A curved guard stops caps that bounce off the rail of a vibratory feeder. Those that slide along it clockwise could still leave at its downstream end. This part closes that corner and turns them down into the pan inside the guard.

Radii are from the bowl's axis, heights from the bench, angles anticlockwise from above.

- The guard is 1.5 mm stainless 304, rolled to an inside radius of 269 mm. It ends at 328.5°, and its top is at 405.5.
- Its corner is open above a slanting line from 376 mm at 328.5° to 405.5 at 345°. The part joins it along that line.
- The row on the rail reaches out to radius 242. Stay outside radius 250.
- It is hit by caps of 1.3 g, and shakes with the guard, ±0.28 mm at 88 Hz.
- Hands come near it when the bowl is lifted off.
- Use is indoors and dry, at 0 to 40 °C; 200 are needed a year.

A corner of the guard itself can't simply be folded in, because a straight fold can't cross a rolled face. So this is a separate flat piece, laser cut from 1.5 mm 304 sheet like the guard's and TIG welded to it.

It is a triangle of about 83 x 73 x 24 mm. The longest side is slightly curved: it is the line in which a flat plane cuts the guard's round inner face, so the joint closes along its whole length.

The third corner sets the lean. I put it at radius 253 mm, 329.5° and 393 mm high, which tilts the plate about 46° from level and over the pan. A cap that slides along the guard meets the underside and is turned inward and down. The tip still stays 253 - 242 = 11 mm outside the row.

That tip is rounded to 3 mm, since it points to where hands reach in. The piece is passivated after welding and left bare.

CAD program (build123d, mm):

```python
"""Splash flap, drawn lying flat on its underside, not in its place on the feeder.

The origin is the corner at radius 269, 328.5 degrees and height 376; x runs to the corner at 345 degrees, and z through the sheet to its upper face.
"""

import math
from build123d import *

WALL_T = 3
THIN_T = 1.5
PAN_R = 266
GUARD_ANGLES = (328.5, 381.5)
GUARD_Z = (354, 405.5)
FLAP_FOOT, FLAP_HEAD, FLAP_TIP = (GUARD_ANGLES[0], 376), (345, GUARD_Z[1]), (253, 329.5, 393)


def sin(angle):
    return math.sin(math.radians(angle))


def cos(angle):
    return math.cos(math.radians(angle))


def polar(radius, angle, z=0):
    return Vector(radius * cos(angle), radius * sin(angle), z)


def plane_through(*places):
    """The plane through three places, facing up."""
    a, b, c = (polar(*place) for place in places)
    normal = (b - a).cross(c - a)
    return Plane(a, x_dir=b - a, z_dir=normal if normal.Z > 0 else -normal)


PAN_OUT_R = PAN_R + WALL_T
FLAP = plane_through((PAN_OUT_R, *FLAP_FOOT), (PAN_OUT_R, *FLAP_HEAD), FLAP_TIP)
FLAP_ANGLE = (FLAP_FOOT[0] + FLAP_HEAD[0]) / 2
FLAP_SEAM = (polar(PAN_OUT_R, *FLAP_FOOT), FLAP.intersect(Axis(polar(PAN_OUT_R, FLAP_ANGLE), (0, 0, 1))), polar(PAN_OUT_R, *FLAP_HEAD))

# The guard's turned-in corner is welded on, since no fold can cross a rolled face
with BuildPart() as flap:
    foot, middle, head, tip = (FLAP.to_local_coords(p) for p in (*FLAP_SEAM, polar(*FLAP_TIP)))
    with BuildSketch() as blank:
        with BuildLine():
            ThreePointArc(foot, middle, head)
            Polyline(head, tip, foot)
        make_face()
        fillet(blank.vertices().sort_by_distance(tip)[0], 3)
    extrude(amount=THIN_T, dir=(0, 0, 1))

result = flap.part
```
